Behind a robot's elbow, three motors drive three nested shafts. This case carries the motors and encloses two belt drives. Datum: the arm's rear face and the shafts' centre line, in mm.

- Arm: eight M10 at (±105, ±75) and (±75, ±268); 10 mm dowels at (−105, 0) and (105, −145).
- Two motor plates, 204 × 156 × 18, centred 170 above and below, seated 68 behind the datum. Four M10 each, 180 × 124. They slide 6 each way, and two M6 screws 88 apart draw each outward.
- Third motor: on the centre line, face 183 behind, pilot 130, four M10 on 165.
- Pulleys up to 100 across, with rims 24 wide that lie 2 to 26 behind the datum in the upper drive and 33 to 57 in the lower; the fitter must see and touch each belt at its motor pulley.
- Hood: two M8 threads 57 behind, 132 sideways, 150 above and 145 below.

Belt pull 880 N per drive; motors 20 kg each. Splash outside. 400 a year.

One A356 sand casting, open toward the arm, holds all three motors parallel to the shafts and needs no separate belt cover. The belt room is 490 × 150 mm and 60 mm deep, closed by an 8 mm rear wall.

Each belt motor's pulley enters through a 130 mm opening. The 156 mm plate still covers it by 7 mm at the end of its 6 mm slide. Lugs 22 mm thick start 260 mm from the centre line, 12 mm beyond the plate's edge at mid-travel, and hold the draw screws.

The third motor stands on a square boss that rises 115 mm from the case, with 15 mm of wall at its foot and 12.7 mm at the end of its hollow, 155 mm behind the datum. The end wall is thus 28 mm thick. The motor's M10 holes are drilled 20 mm deep and the drill's point takes 2.5 mm more, which leaves 5.5 mm. A wall of 23 mm would leave only 0.5 mm; where a casting runs thin the hole would break through and let splash in past the screw.

A 46 × 100 mm window beside each motor pulley lets the fitter guide the belt and pluck it. Its machined pad takes a flat cover. The solid flanks beside the belt room give the M10 screws their seats, 34 mm from the arm.

The model, in build123d:

```python
"""Gear case. The origin lies on the elbow's axis, 200 in front of the arm's rear face and 55 above the shafts' centre line; X points forward, Y to the hood's side, Z up."""

import math
from collections import namedtuple
from functools import cache
from build123d import *

ARM_DROP = 55
STOCK = 4  # left on the castings wherever they are machined
LEAD = 0.8  # lead-in at the mouth of a seat
BORED = 0.3  # taken out of a large drilled hole by the boring head
FACE_R = 25  # left by the face mill in the corners of a flat
PITCH = {3: 0.5, 4: 0.7, 5: 0.8, 6: 1, 8: 1.25, 10: 1.5, 12: 1.75, 16: 2, 18: 1.5, 32: 1.5, 36: 2}
CLEAR = {3: 3.4, 4: 4.5, 5: 5.5, 6: 6.6, 8: 9, 10: 11, 12: 13.5, 16: 17.5, 24: 26}
SINK = {6: 13, 8: 15, 10: 18, 12: 20, 16: 26}
TAP_DRILL = {3: 2.5, 4: 3.3, 5: 4.2, 6: 5, 8: 6.8, 10: 8.5, 12: 10.2, 16: 14, 18: 16.5, 32: 30.5, 36: 34}
Seat = namedtuple("Seat", "at d height cored spigot lead", defaults=(0, 0, False))
Holes = namedtuple("Holes", "at spots d depth tap sink fit", defaults=(False, None, False))
Key = namedtuple("Key", "width height length shaft hub")  # DIN 6885 A, with the depths of its two keyways


def facing(way, x=0, y=0, z=0):
    """The plane through a point that looks along an axis."""
    normal = {"X": (1, 0, 0), "Y": (0, 1, 0), "Z": (0, 0, 1)}[way[1]]
    return Plane((x, y, z), x_dir=(0, 1, 0) if way[1] == "X" else (1, 0, 0), z_dir=Vector(normal) * (1 if way[0] == "+" else -1))


def shifted(at, u, v, w=0):
    return Plane(at.from_local_coords((u, v, w)), x_dir=at.x_dir, z_dir=at.z_dir)


def polar(radius, angle):
    return radius * math.cos(math.radians(angle)), radius * math.sin(math.radians(angle))


def circle_of(count, diameter, first=0.0):
    return [polar(diameter / 2, first + 360 * k / count) for k in range(count)]


def corners_of(u, v):
    return [(u / 2, v / 2), (-u / 2, v / 2), (-u / 2, -v / 2), (u / 2, -v / 2)]


def tapped(at, spots, size, depth):
    return Holes(at, spots, size, depth, True)


def through(at, spots, size, depth, sunk=0, sink=0):
    return Holes(at, spots, CLEAR[size], depth, False, (sink or SINK[size], sunk) if sunk else None)


Motor = namedtuple("Motor", "square length pilot circle screw flange shaft shaft_length rotor stack key key_at power")
Plug = namedtuple("Plug", "thread pitch d length")
SMALL_PLUG = Plug(23, 1, 30, 62)
WRIST_MOTOR = Motor(155, 290, 130, 165, 10, 14, 30, 70, 80, 125, Key(8, 7, 56, 4, 3.3), -38, SMALL_PLUG)
PILOT_SEAT = 8


def motor_spots(motor):
    return circle_of(4, motor.circle, 45)


def motor_seat(at, motor, face, cored, height=STOCK):
    return [Seat(at, face, height, cored), Seat(at.offset(-PILOT_SEAT), motor.pilot, PILOT_SEAT, cored, lead=True)]


ARM_REAR = -200
MOTOR_PITCH, MOTOR_SLIDE = 170, 6  # belts of 640, from motors on plates that slide so far each way
CASE_WIDTH, CASE_HEIGHT, CASE_DEPTH, CASE_PLATE, CASE_BOSS = 236, 578, 68, 8, 115  # the dry case of the wrist's drives behind the elbow
CASE_SPOTS, CASE_DOWELS = corners_of(210, 150) + corners_of(150, 536), [(-105, 0), (105, 145)]
MOTOR_PLATE, PLATE_SPOTS, MOTOR_PASS = (204, 156, 18), corners_of(180, 124), 112  # the motor's pulley passes a hole of this size
CASE_PADS = [facing("-X", ARM_REAR - CASE_DEPTH, 0, rise - ARM_DROP) for rise in (MOTOR_PITCH, -MOTOR_PITCH)]
CASE_MOTORS = [*[at.offset(MOTOR_PLATE[2]) for at in CASE_PADS], facing("-X", ARM_REAR - CASE_DEPTH - CASE_BOSS, 0, -ARM_DROP)]  # the upper, the lower and the third motor
HOOD = facing("+Y", -335, 132, 62)
HOOD_FEET = [(78, -33), (78, 262)]
CASE_FACE = facing("+X", ARM_REAR, 0, -ARM_DROP)
DRAW_LUG, DRAW_SPOTS = (260, 282, 55), [(0, -44), (0, 44)]  # from and to, measured from the shafts, and half its width
DRAW_FACES = [facing(way, CASE_PADS[0].origin.X - MOTOR_PLATE[2] / 2, 0, side * DRAW_LUG[1] - ARM_DROP) for way, side in (("+Z", 1), ("-Z", -1))]
WINDOW, WINDOW_COVER, WINDOW_SPOTS = (46, 100), (64, 140), corners_of(44, 122)
WINDOWS = [facing("-Y", ARM_REAR - CASE_DEPTH / 2, -CASE_WIDTH / 2 - 2, at.origin.Z) for at in CASE_PADS]
WINDOW_SEATS, WINDOW_HOLES = [Seat(at, tuple(side + 10 for side in WINDOW_COVER), STOCK) for at in WINDOWS], [tapped(at, WINDOW_SPOTS, 6, 14) for at in WINDOWS]
CASE_SEATS = [
    Seat(CASE_FACE, (CASE_WIDTH + 20, CASE_HEIGHT + 20), STOCK, (130, 470)),
    *[Seat(shifted(at, 0, outward), (280, 171), STOCK, 100) for at, outward in zip(CASE_PADS, (-1, 1))],  # they end short of the middle screws' counterbores
    *motor_seat(CASE_MOTORS[2], WRIST_MOTOR, 240, 112),
]
CASE_HOLES = [
    through(facing("-X", ARM_REAR - 34, 0, -ARM_DROP), CASE_SPOTS, 10, 36, CASE_DEPTH - 30),
    *[tapped(at, PLATE_SPOTS, 10, 20) for at in CASE_PADS],
    tapped(CASE_MOTORS[2], motor_spots(WRIST_MOTOR), 10, 17),
    Holes(CASE_FACE, [(u, -v) for u, v in CASE_DOWELS], 10, 16, fit=True),
]
CASE_JIG = [tapped(HOOD, HOOD_FEET, 8, 18), *[through(at, DRAW_SPOTS, 6, DRAW_LUG[1] - DRAW_LUG[0] + 2) for at in DRAW_FACES]]


def outline(at, corners):
    """A face on a plane through corners (u, v) or (u, v, radius)."""
    points, edges, ends = [Vector(c[0], c[1]) for c in corners], [], []
    for k, (point, corner) in enumerate(zip(points, corners)):
        if len(corner) < 3:
            ends.append((point, point))
            continue
        back, on = (points[k - 1] - point).normalized(), (points[(k + 1) % len(points)] - point).normalized()
        half = math.radians(back.get_angle(on)) / 2
        ends.append((point + back * corner[2] / math.tan(half), point + on * corner[2] / math.tan(half)))
        edges.append(Edge.make_three_point_arc(ends[-1][0], point + (back + on).normalized() * corner[2] * (1 / math.sin(half) - 1), ends[-1][1]))
    edges += [Edge.make_line(a[1], b[0]) for a, b in zip(ends, ends[1:] + ends[:1]) if (a[1] - b[0]).length > 1e-6]
    return at * Face(Wire(edges))


def oblong(at, u, v, radius=0):
    return outline(at, [(*c, radius) if radius else c for c in corners_of(u, v)])


def disc(at, d, spot=(0, 0)):
    return at * Face(Wire.make_circle(d / 2, Plane((*spot, 0))))


def about(at, profile):
    """A half section (radius, height) and the plane's axis, to be revolved."""
    return outline(Plane(at.origin, x_dir=at.x_dir, z_dir=-at.y_dir), profile), Axis(at.origin, at.z_dir)


def round_solid(at, profile):
    face, axis = about(at, profile)
    return Solid.revolve(face, 360, axis)


def seat_cut(seat):
    if isinstance(seat.d, tuple):
        return Solid.extrude(oblong(seat.at, *seat.d, FACE_R if seat.cored else 0), seat.at.z_dir * (seat.height + 0.5))
    r, inner = seat.d / 2, seat.spigot / 2
    mouth = [(r, seat.height - LEAD), (r + LEAD, seat.height), (r + LEAD, seat.height + 0.5)] if seat.lead else [(r, seat.height + 0.5)]
    return round_solid(seat.at, [(inner, 0), (r, 0), *mouth, (inner, seat.height + 0.5)])


def milling(seats):
    return [seat_cut(seat) for seat in seats]


def drilled_depth(holes):
    """A tap needs two pitches of drilled hole under its tip."""
    return holes.depth + 2 * PITCH[holes.d] if holes.tap else holes.depth


def hole_cuts(holes):
    r = holes.d / 2
    profile = [(0, holes.sink[1] + 1), (holes.sink[0] / 2, holes.sink[1] + 1), (holes.sink[0] / 2, 0), (r, 0)] if holes.sink else [(0, 1), (r, 1)]
    profile += [(r, -holes.depth)]
    if holes.tap:
        profile += [(TAP_DRILL[holes.d] / 2, -holes.depth), (TAP_DRILL[holes.d] / 2, -drilled_depth(holes))]
    if holes.fit and holes.d > 25:  # a large drill leaves its cone
        profile += [(r - BORED, -holes.depth), (0, -holes.depth - (r - BORED) * math.tan(math.radians(31)))]
    else:
        profile += [(0, -drilled_depth(holes))]
    cut = round_solid(Plane.XY, profile)
    return [cut.moved(shifted(holes.at, *spot).location) for spot in holes.spots]


def drilling(*sets):
    return [cut for holes in sets for cut in hole_cuts(holes)]


def slot(at, length, width):
    return oblong(at, length, width, width / 2)


@cache
def gear_case_casting():
    back = facing("-X", ARM_REAR, 0, -ARM_DROP)
    with BuildPart() as case:
        extrude(oblong(back.offset(-STOCK), CASE_WIDTH, CASE_HEIGHT, 70), 36 + STOCK, taper=1.5)
        extrude(oblong(back.offset(30), MOTOR_PLATE[0] + 10, CASE_HEIGHT - 66, 24), CASE_DEPTH - 30 + STOCK, taper=1.5)
        extrude(oblong(back.offset(CASE_DEPTH), 162, 162, 14), CASE_BOSS + STOCK, taper=1.5)
        extrude([disc(HOOD, 26, spot) for spot in HOOD_FEET], -50)
        near, far, half = DRAW_LUG
        lug = [(-30, near - 10), (STOCK - CASE_DEPTH, near - 10), (STOCK - CASE_DEPTH, near), (-CASE_DEPTH - 20, near, 3), (-CASE_DEPTH - 20, far, 3), (-30, far)]
        extrude([outline(facing(way, ARM_REAR, 0, -ARM_DROP), lug) for way in ("+Y", "-Y")], half, both=True)
        extrude([oblong(at.offset(STOCK), *WINDOW_COVER, 8) for at in WINDOWS], -30)
        extrude([oblong(at.offset(STOCK), *WINDOW, 12) for at in WINDOWS], -80, mode=Mode.SUBTRACT)
        extrude(slot(back.offset(-STOCK - 1).rotated((90, 0, 0)), 2 * MOTOR_PITCH + 150, 150), CASE_DEPTH - CASE_PLATE + STOCK + 1, dir=(-1, 0, 0), mode=Mode.SUBTRACT)
        extrude(oblong(back.offset(CASE_DEPTH - CASE_PLATE - 1), 132, 132, 16), CASE_BOSS - 19, mode=Mode.SUBTRACT)  # leaves 5.5 under the third motor's screw holes
        extrude([disc(at.offset(STOCK + 1), MOTOR_PASS + 3 * MOTOR_SLIDE) for at in CASE_PADS], -CASE_PLATE - 10, mode=Mode.SUBTRACT)
        extrude(disc(CASE_MOTORS[2].offset(STOCK + 1), WRIST_MOTOR.pilot - 14), -40, mode=Mode.SUBTRACT)
    return case.part


with BuildPart() as case:
    add(gear_case_casting())
    add(milling(CASE_SEATS + WINDOW_SEATS), mode=Mode.SUBTRACT)
    add(drilling(*CASE_HOLES, *WINDOW_HOLES, *CASE_JIG), mode=Mode.SUBTRACT)

result = case.part
```
